- Needed: 200,000 a year, as the roof of a small toy quadcopter and the seat for a brick figure.
- Positions in mm from the aircraft's centre at table level, y forward.
- Bricks: studs 4.85 across, 1.8 high, 8 pitch, two across by three along, centred. A thumb gives 10 N on a middle stud.
- Duct rims round x, y = ±23: outer radius 18.5, top z 22.5. The air above them stays free.
- Frame rails at x ±9.3, tops z 17.5, 0.85 wide, but 0.8 (x ±9.0 to ±9.8) between y ±3.9 and ±8.7; from about y ±10 they rise to the rims.
- Frame pegs along x at y 0, z 17.2: 1.5 across, tips x ±20.9, ramped on top.
- Board top z 19.6, cut away beyond x ±8.2, y ±6.4; it must carry no load. Screw heads to z 21.3 at (±17.2, 0), (0, 18), (0, −21.3).
- Wires to z 24: x 0 from y 15 to −13; x ±2.7 behind y −16.
- Comes off by hand for repair.

Brick studs must be accurate and grip firmly, so I mould the cover in ABS. The wall is 0.9 mm, and each stud is cored 3 mm wide from below so that it stays about as thin and doesn't sink.

The outline is a 54 × 42 mm cross. Its sides curve at 18.6 mm round the duct axes, and its skirt stays 0.8 mm above the rims.

Four legs pass the board and stand on the rails. With 10 N at x = 4, the nearer two carry 3.6 N each; on a contact of 0.78 × 1.5 mm that is 3.1 MPa. Their outer edges follow the rims with about 0.2 mm of play and taper at the foot, so the cover centres itself.

A 1.15 mm tab on each short arm snaps over a peg. Its 2.2 mm hole needs a side pin in the mould. A gusset stiffens each tab and stops 0.3 mm above the screw head.

CAD program (CadQuery, mm):

```python
"""Cover."""

from math import radians, sqrt, tan
import cadquery as cq

ARM = 23  # each axis from the middle, in X and in Y
WALL = 0.8
DRAFT = 1
SLIM_DRAFT = 0.6  # on slim walls
SHUT_OFF = 3  # draft where steel closes on steel
BAR_TOP = 17.5
SIDE_POST, NOSE_POST, TAIL_POST = 17.2, 18, 21.3  # unequal, so that the board fits one way round
SEAT_Z = 18
PEG_Z = 17.2
CAGE_HALF = 8.8
RAIL_X = CAGE_HALF + WALL / 2 + 0.1  # middle of the frame's rails
ROOF_Y = 14  # the rails' ends, under the rims
COVER_L, COVER_W = 54, 42
COVER_Z, COVER_TOP = 23.3, 26
COVER_WALL = 0.9
COVER_SIDE_R = 18.6
COVER_DRAFT = 1.5
BEVEL = 1.4
COVER_CORNER_R, COVER_EDGE_R = 0.5, 0.4
STUD_D, STUD_H, STUD_PITCH = 4.85, 1.8, 8  # toy-brick (LEGO system) studs
STUD_EDGE_R = 0.25
STUD_CORE_D = 3
TAB_ROOT_W, TAB_END_W, TAB_END_Z = 6, 4.4, 14.9
TAB_T = 1.15
TAB_HOLE_D = 2.2
TAB_HOLE_Z = PEG_Z + 0.25  # its lower edge passes 0.1 under the peg
TAB_LEAD_IN = 0.45
GUSSET_L = 13
LEG_Y, LEG_T = 6.9, 1.1  # four legs stand on the rails, and reach from LEG_Y out to the rims
LEG_LEAD_IN, LEG_LEAD_H = 1.1, 2  # their tapered ends centre the cover between the rims
SHORT_LEG_L, LEG_PLAY = 1.6, 0.3  # over the screws' heads
GROMMET_FLANGE = 0.8
BOARD_Z, BOARD_T = SEAT_Z + GROMMET_FLANGE, 0.8
POST_TOP = BOARD_Z + BOARD_T + GROMMET_FLANGE
SCREW_HEAD_H = 0.9


def lean(height, angle=DRAFT):
    return height * tan(radians(angle))


def level(z):
    return cq.Workplane("XY", origin=(0, 0, z))


def in_four_corners(shape):
    """A feature of the front right duct, drawn about its axis, at all four ducts."""
    right = shape.translate((ARM, ARM, 0))
    return right.mirror("YZ", union=True).mirror("XZ", union=True)


def cover_outline(inset, corner_r):
    """The cover's cross, inset from its skirt."""
    side, tip, r = COVER_W / 2 - inset, COVER_L / 2 - inset, COVER_SIDE_R + inset
    neck = ARM - r  # half the long arms' width
    half = ARM - sqrt(r**2 - (ARM - side) ** 2)  # half the short arms' width
    mid = ARM - r / sqrt(2)
    outline = (
        cq.Workplane("XY")
        .moveTo(side, -half)
        .lineTo(side, half)
        .threePointArc((mid, mid), (neck, ARM))
        .lineTo(neck, tip)
        .lineTo(-neck, tip)
        .lineTo(-neck, ARM)
        .threePointArc((-mid, mid), (-side, half))
        .lineTo(-side, -half)
        .threePointArc((-mid, -mid), (-neck, -ARM))
        .lineTo(-neck, -tip)
        .lineTo(neck, -tip)
        .lineTo(neck, -ARM)
        .threePointArc((mid, -mid), (side, -half))
        .close()
        .val()
    )
    return outline.fillet2D(corner_r, [v for v in outline.Vertices() if abs(abs(v.Y) - ARM) > 1])


def cover_body(wall):
    """The cover's skirt and bevel, filled; with a wall, the room inside."""
    knee = COVER_TOP - BEVEL - wall * tan(radians(22.5))
    skirt = wall + lean(knee - COVER_Z, COVER_DRAFT)
    sections = [
        cover_outline(inset, COVER_CORNER_R).moved(cq.Location((0, 0, z)))
        for z, inset in ((COVER_Z, wall), (knee, skirt), (COVER_TOP - wall, skirt + COVER_TOP - wall - knee))
    ]
    body = cq.Workplane(obj=cq.Solid.makeLoft(sections, True))
    return body.faces(">Z").edges().fillet(COVER_EDGE_R)


def make_cover():
    roof = COVER_TOP - COVER_WALL
    cover = cover_body(0).cut(cover_body(COVER_WALL))
    # Studs, cored from below
    studs = level(COVER_TOP).rarray(STUD_PITCH, STUD_PITCH, 2, 3).circle(STUD_D / 2).extrude(STUD_H)
    cover = cover.union(studs).edges(">Z").fillet(STUD_EDGE_R)
    cores = (
        level(roof)
        .rarray(STUD_PITCH, STUD_PITCH, 2, 3)
        .circle(STUD_CORE_D / 2)
        .extrude(STUD_H, taper=COVER_DRAFT)
    )
    cover = cover.cut(cores)
    # Four legs stand on the frame, clear of the board; short ones back the long arms, and gussets the tabs
    cover = cover.union(in_four_corners(cover_leg()))
    short_legs = (
        level(roof + COVER_WALL / 5)
        .pushPoints([(0, NOSE_POST), (0, -TAIL_POST)])
        .rect(LEG_T, SHORT_LEG_L)
        .extrude(POST_TOP + SCREW_HEAD_H + LEG_PLAY - roof - COVER_WALL / 5, taper=SLIM_DRAFT)
    )
    cover = cover.union(short_legs)
    for feature in (tab_gusset(), cover_tab()):
        cover = cover.union(feature).union(feature.rotate((0, 0, 0), (0, 0, 1), 180))
    return cover


def cover_tab():
    """The right-hand snap tab, with its lead-in and the hole for the peg."""
    outer, inner, slim = COVER_W / 2, COVER_W / 2 - TAB_T, lean(COVER_Z - TAB_END_Z, SLIM_DRAFT)
    root = COVER_TOP - BEVEL
    face = (
        cq.Workplane("YZ", origin=(inner, 0, 0))
        .polyline([(-TAB_END_W / 2, TAB_END_Z), (TAB_END_W / 2, TAB_END_Z), (TAB_ROOT_W / 2, root), (-TAB_ROOT_W / 2, root)])
        .close()
        .extrude(TAB_T)
        .edges("|X")
        .edges("<Z")
        .fillet(TAB_END_W / 3)
        .pushPoints([(0, TAB_HOLE_Z)])
        .circle(TAB_HOLE_D / 2)
        .cutBlind(TAB_T)
    )
    side = (
        cq.Workplane("XZ")
        .polyline([(inner + TAB_LEAD_IN, TAB_END_Z), (outer - slim, TAB_END_Z), (outer, COVER_Z),
                   (outer - TAB_T / 2, root), (inner, root), (inner + slim, TAB_END_Z + 2 * TAB_LEAD_IN)])
        .close()
        .extrude(TAB_ROOT_W, both=True)
    )
    return face.intersect(side)


def tab_gusset():
    """A rib from the right-hand tab in along the roof, so that the tab keeps its hold."""
    top, foot, tab = COVER_TOP - 0.8 * COVER_WALL, POST_TOP + SCREW_HEAD_H + LEG_PLAY, COVER_W / 2 - TAB_T / 2
    rib = level(top).rect(COVER_W, COVER_WALL).extrude(foot - top, taper=SLIM_DRAFT)
    side = (
        cq.Workplane("XZ")
        .polyline([(tab - GUSSET_L, top), (SIDE_POST, foot), (tab, foot), (tab, COVER_TOP - BEVEL), (tab - BEVEL, top)])
        .close()
        .extrude(COVER_WALL, both=True)
    )
    return rib.intersect(side)


def cover_leg():
    """The front right leg, about that duct's axis: a rib over the rail, whose tapered outer edge slides down the rim."""
    top, knee = COVER_TOP - 0.8 * COVER_WALL, BAR_TOP + LEG_LEAD_H
    edge = COVER_SIDE_R + lean(COVER_Z - knee, SHUT_OFF)
    rib = (
        level(top)
        .center(RAIL_X - ARM, (LEG_Y + ROOF_Y) / 2 - ARM)
        .rect(LEG_T, ROOF_Y - LEG_Y)
        .extrude(BAR_TOP - top, taper=SLIM_DRAFT)
    )
    rim = (
        cq.Workplane("XZ")
        .polyline([(0, BAR_TOP), (edge + LEG_LEAD_IN, BAR_TOP), (edge, knee), (COVER_SIDE_R, COVER_Z), (COVER_SIDE_R + COVER_WALL / 2, COVER_Z),
                   (COVER_SIDE_R + COVER_WALL / 2, COVER_TOP - BEVEL), (COVER_SIDE_R + COVER_WALL / 2 + BEVEL, COVER_TOP), (0, COVER_TOP)])
        .close()
        .revolve(360, (0, 0, 0), (0, 1, 0))
    )
    return rib.cut(rim)


result = make_cover()
```
